In a small screw drive, this part keeps the carriage straight and stops it from turning. It spans two aluminium plates whose inner faces are 179 mm apart, in 12.02 mm sockets: 5 mm deep in the first, with a countersunk 4.5 mm hole behind it, and 6 mm deep in the second. A bronze bush of 12.08 mm bore and 44.4 mm length slides along it, starting 16.5 mm from the first plate and travelling 101.6 mm, and loads it at its two ends, in opposite directions, with 78 N while moving and up to 250 N against the stops; a stop collar held by an M4 set screw backs on each plate, the drive is baked at 230 °C, and 40 are wanted every year.

A bronze bush needs a hard, round and smooth partner, so the rod is cut from 12 mm hardened and ground shafting and its running surface needs no more work. Only the skin is hard: the soft core can still be tapped M4, 9 mm deep, at one end.

It is 189 mm long, with 5 mm in each socket. One screw holds it in the first plate. The other end is a slip fit with 1 mm of room behind it, because the aluminium frame grows about 0.45 mm more than the steel over 179 mm at 230 °C, and a second screw would be pulled.

Bending is small. At a stop the bush gives 250 x 44.4 / 179 = 62 N at each socket, and 62 N x 118 mm / 170 mm³ = 43 MPa at the worst point. There are no shoulders or grooves: the collars back on the plates, so the rod carries none of the stops' thrust.

CAD program (OpenSCAD, mm):

```openscad
// Guide rod. It stands on its tapped end, which rests on the floor of the first plate's socket; that plate's inner face is at z = 5.

$fn = 96;

BAR_L = 179;
ROD_D = 12;
ROD_SOCKET = 5;
ROD_L = BAR_L + 2 * ROD_SOCKET;

SCREW_D = 4;
SCREW_PITCH = 0.7;
SCREW_DEPTH = 9;  // of the thread
eps = 0.01;

// A blind tapped hole, up from its mouth at the origin; its depth is that of its thread.
module tapped_hole(d, pitch, depth) {
    translate([0, 0, -eps])
        cylinder(d = d, h = depth + eps);
    translate([0, 0, -eps])
        cylinder(d = d - pitch, h = depth + 2 * pitch + eps);
}

difference() {
    cylinder(d = ROD_D, h = ROD_L);
    tapped_hole(SCREW_D, SCREW_PITCH, SCREW_DEPTH);
}
```
